- Carries the rotor that feeds balls in a table tennis launcher, and takes its drive from a gear at one end.
- Positions are measured along the axis from the middle of the ball way.
- Two plain bronze bushes, 6.06 mm bore, from 19.3 to 25.3 mm on either side.
- Two rotor halves between the bushes. Each has a slot for a 2.5 x 20 mm spring pin through the shaft, at -5 and +5 mm.
- The gear sits outside the right bush, from 25.5 to 30 mm, and is driven by a like pin at 27.2 mm. A cover closes the space at 30.4 mm.
- 15 rpm, 0.6 N m in use, 2 N m when a ball jams and the motor stalls.
- Indoor air. 3,000 a year.

Everything on this shaft is driven by cross pins, so it can stay a plain 6 mm round from end to end. No flat runs through the bushes, and there are no steps to turn.

I cut it from bright free-cutting bar, 55.5 mm long, from -25.3 to 30.2 mm. That ends it flush with the left bush and 0.2 mm short of the cover. Both ends are faced and chamfered by 0.5 mm, so they enter the bushes without scoring them. Three 2.5 mm holes, all in one direction, are drilled in a jig.

The holes are the weak sections. The torsion modulus there is about 27 mm³, so a stall gives 2,000 / 27 = 74 MPa, which this steel takes easily. Tumbling removes the burrs at the holes, and thin zinc plating protects against damp.

The part in FreeCAD (millimetres):

```python
"""Feed shaft. Along z, with its pin holes along y."""

import FreeCAD as App
import Part
from FreeCAD import Vector

SHAFT_D = 6
SHAFT_ENDS = (-25.3, 30.2)
DRIVE_PIN = 2.5
DRIVE_PINS = (-5, 5, 27.2)

start, end = SHAFT_ENDS
shaft = Part.makeCylinder(SHAFT_D / 2, end - start, Vector(0, 0, start))
shaft = shaft.makeChamfer(0.5, [e for e in shaft.Edges if isinstance(e.Curve, Part.Circle)])
pins = [
    Part.makeCylinder(DRIVE_PIN / 2, 2 * SHAFT_D, Vector(0, -SHAFT_D, z), Vector(0, 1, 0))
    for z in DRIVE_PINS
]
shaft = shaft.cut(pins)

result = shaft
Part.show(result)
```
